The worm of a rotary table runs in a 112 mm sleeve whose bore is 80 mm and lies 3 mm off the sleeve's centre; we need 12 covers a year to close the bore's blind end, keep the worm oil in and hold a cylindrical roller bearing's outer ring through a spacer tube. Measured from the sleeve's end face and the bore's axis, the spacer's end (70 to 78.8 mm in diameter) lies 21.5 mm deep, the bore's mouth has a 2 mm lead-in chamfer, six M6 threads 15 mm deep sit on a 92 mm circle, and a 0.5 mm shim lies on the face. The bearing passes on no thrust and the oil has almost no pressure, but the closed sleeve is pushed blind end first through two 112 mm wall bores, so nothing may stand out sideways beyond the sleeve.

Getting through the walls decides the head. It sits 3 mm off the sleeve's centre, so its radius can be at most 56 - 3 = 53 mm. I make it 104 mm in diameter, which leaves 1 mm, and the M6 heads on their 92 mm circle stay inside its edge.

The spigot is 22 mm long: 21.5 mm to the spacer plus the 0.5 mm shim. Changing the shim therefore sets how firmly the bearing ring is gripped. At 79.85 mm the spigot slides into the bore.

An O-ring of 2.5 mm cord lies in a groove with a 76 mm floor. The 2 mm left to the bore squeezes it by a fifth. The groove starts 6.4 mm under the head, so the ring seals well past the lead-in chamfer.

The cap is solid, 12 mm thick at the head, with six 6.6 mm holes. It is round all over and few are needed, so it is turned from C45 bar and drilled.

The model, in OpenSCAD:

```openscad
// Blind cap. z = 0 is the head's underside, which the 0.5 mm shim holds off the sleeve's end face;
// z points out of the bore, along its axis.

$fn = 192;

EASY = 0.15;
WORM_BEARING = [40, 80, 24.75, 19];
CAP_D = 104;
CAP_T = 12;
CAP_L = 22;
CAP_RING_Z = -8;
CAP_BOLTS = [92, 6, 30];  // pitch circle diameter, count, first angle
CLEAR_M6 = 6.6;
THIN_CORD = 2.5;
eps = 0.01;

CAP_FIT = WORM_BEARING[1] - EASY;
CAP_OUTSIDE = [
    [CAP_D - 2, CAP_T],
    [CAP_D, CAP_T - 1],
    [CAP_D, 0],
    [CAP_FIT, 0],
    [CAP_FIT, 2 - CAP_L],
    [CAP_FIT - 1.5, -CAP_L]
];
BLIND_CAP_SECTION = concat(CAP_OUTSIDE, [[0, -CAP_L], [0, CAP_T]]);

// A polygon of (diameter, z) corners.
module section(corners) {
    polygon([for (c = corners) [c[0] / 2, c[1]]]);
}

// Groove for an O-ring that is squeezed by a fifth.
module groove_section(face_d, z, cord) {
    floor_d = face_d - 1.6 * cord;
    mouth_d = face_d + 1;
    section([
        [floor_d, z - 0.64 * cord],
        [mouth_d, z - 0.64 * cord],
        [mouth_d, z + 0.64 * cord],
        [floor_d, z + 0.64 * cord]
    ]);
}

module drill(bolts, d, depth) {
    for (k = [0 : bolts[1] - 1])
        rotate([0, 0, bolts[2] + 360 * k / bolts[1]])
            translate([bolts[0] / 2, 0, -eps])
                cylinder(d = d, h = depth + 2 * eps);
}

difference() {
    rotate_extrude()
        difference() {
            section(BLIND_CAP_SECTION);
            groove_section(WORM_BEARING[1], CAP_RING_Z, THIN_CORD);
        }
    drill(CAP_BOLTS, CLEAR_M6, CAP_T);
}
```
